The electrical cabinet of a robot track needs a removable front that also closes its top. The chassis behind it is 300 mm wide; its sides are rounded by 14 mm at the upper and lower front corners. From the cabinet's back and lower edge, the chassis's top is at 393 high, its front returns are 128 deep, and its floor ends 95 deep. Its sides begin 4 high, and are only 124 deep at the rounded corners. The returns hold six M4 nuts, 139 either side of the middle, at heights of 45, 197 and 349. Inside is 230 V, so a metal cover must have its own earth point, reachable from within. The cabinet hangs indoors at knee height, where nobody should meet a sharp corner. One goes on each of 150 machines a year.

One sheet can be top, front and lower lip at once, so there is no seam at the front's upper and lower edges. I use 2 mm 5052-H32, which takes bends well, laser-cut, bent at both ends on a press brake with a radius punch, and powder-coated.

The finished cover is 300 wide, 395 high and 130 deep. Its top reaches the cabinet's back. The lower lip turns in by 34 and ends 1 mm short of the chassis's floor, so the two do not overlap and the cover lifts straight off forwards.

Both bends have an inside radius of 16. They follow the chassis's rounded sides and leave a soft outside edge of 18. The front's two upright edges, which run on round the bends and along the top and the lip, would be sharp at the knee if they were left square, as cut. They are broken by 0.5 over their whole length before coating, on both faces of the sheet, as hands hold the inner side when the cover is off.

Six 4.5 mm holes meet the M4 nuts. A 4 mm hole in the top, 100 from the back, takes a pressed earth stud that points into the cabinet, so a lead can stay attached while the cover is off. The powder coat insulates, so a toothed washer goes under the lead's lug and bites through to the metal.

The model, in build123d:

```python
"""Controller cover: y runs up from the cabinet's lower edge, z forward from its back, and x = 0 is its middle."""

from dataclasses import dataclass
from build123d import *

Y = Vector(0, 1, 0)
Z = Vector(0, 0, 1)
CLEARANCE = {3: 3.4, 4: 4.5, 5: 5.5, 6: 6.6, 8: 9}
CABINET_WIDTH = 300
CABINET_HEIGHT = 395
CABINET_DEPTH = 130
CABINET_SHEET = 2
CABINET_ROUND = 16
CABINET_LIP = 34
EDGE_BREAK = 0.5  # chamfer along the cut edges at both sides, made before coating
CABINET_SCREWS = (139, (45, 197, 349))
COVER_STUD = (-100, CABINET_HEIGHT, 100)


def spot(at, z=Z, x=None):
    """A place, with the piece's z and x axes along the given ways."""
    return Plane(at, x_dir=x, z_dir=z).location


def strip_section(path, sheet, radius):
    """Sheet that is bent at right angles along the given middle line."""
    path = [Vector(p) for p in path]
    ways = [(b - a).normalized() for a, b in zip(path, path[1:])]
    lefts = [Z.cross(way) * sheet / 2 for way in ways]
    mitres = [lefts[0], *(a + b for a, b in zip(lefts, lefts[1:])), lefts[-1]]
    with BuildSketch() as section:
        Polygon(*[p - m for p, m in zip(path, mitres)], *[p + m for p, m in zip(path, mitres)][::-1], align=None)
        for point, mitre, a, b in zip(path[1:], mitres[1:], ways, ways[1:]):
            inside = mitre * a.cross(b).Z
            fillet(section.vertices().sort_by_distance(point + inside)[0], radius)
            fillet(section.vertices().sort_by_distance(point - inside)[0], radius + sheet)
    return section.sketch


@dataclass(frozen=True)
class Drilling:
    """A hole: its mouth, the way into the metal, and its depth at full diameter."""

    at: Vector
    along: Vector
    d: float
    depth: float
    blind: bool = False
    thread: float = 0
    length: float = 0
    pitch: float = 0
    sink: float = 0
    recess: float = 0
    recess_depth: float = 0
    reamed: bool = False


def plain(at, along, d, depth, **more):
    return Drilling(Vector(at), along, d, depth, **more)


def hole_cutter(hole):
    r = hole.d / 2
    if hole.recess:
        mouth = [(hole.recess / 2, -0.2), (hole.recess / 2, hole.recess_depth), (r, hole.recess_depth)]
    elif hole.sink:
        mouth = [(hole.sink / 2 + 0.2, -0.2), (r, hole.sink / 2 - r)]
    else:
        r = max(r, hole.thread / 2)
        mouth = [(r, -0.2)]
    if hole.blind:
        run_out = [(r, hole.length), (hole.d / 2, hole.length)] if hole.thread else []
        end = [*run_out, (hole.d / 2, hole.depth), (0, hole.depth + 0.3 * hole.d)]
    else:
        end = [(r, hole.depth + 0.2), (0, hole.depth + 0.2)]
    section = Face(Wire.make_polygon([(x, 0, z) for x, z in [(0, -0.2), *mouth, *end]]))
    return Solid.revolve(section, 360, Axis.Z).moved(spot(hole.at, hole.along))


def drill(holes):
    """Cuts the holes in the part that is being built."""
    add([hole_cutter(hole) for hole in holes], mode=Mode.SUBTRACT)


COVER_SCREWS = [(side * CABINET_SCREWS[0], y) for side in (-1, 1) for y in CABINET_SCREWS[1]]
CABINET_COVER_PATH = [(CABINET_HEIGHT - CABINET_SHEET / 2, 0), (CABINET_HEIGHT - CABINET_SHEET / 2, CABINET_DEPTH - CABINET_SHEET / 2),
                      (CABINET_SHEET / 2, CABINET_DEPTH - CABINET_SHEET / 2), (CABINET_SHEET / 2, CABINET_DEPTH - CABINET_LIP)]

with BuildPart() as cover:
    extrude(Plane.YZ * strip_section(CABINET_COVER_PATH, CABINET_SHEET, CABINET_ROUND), CABINET_WIDTH / 2, both=True)
    chamfer(cover.edges().filter_by(lambda e: abs(e.center().X) > CABINET_WIDTH / 2 - 0.1), EDGE_BREAK)
    drill([plain((x, y, CABINET_DEPTH), -Z, CLEARANCE[4], CABINET_SHEET) for x, y in COVER_SCREWS] + [plain(COVER_STUD, -Y, 4, CABINET_SHEET)])

result = cover.part
```
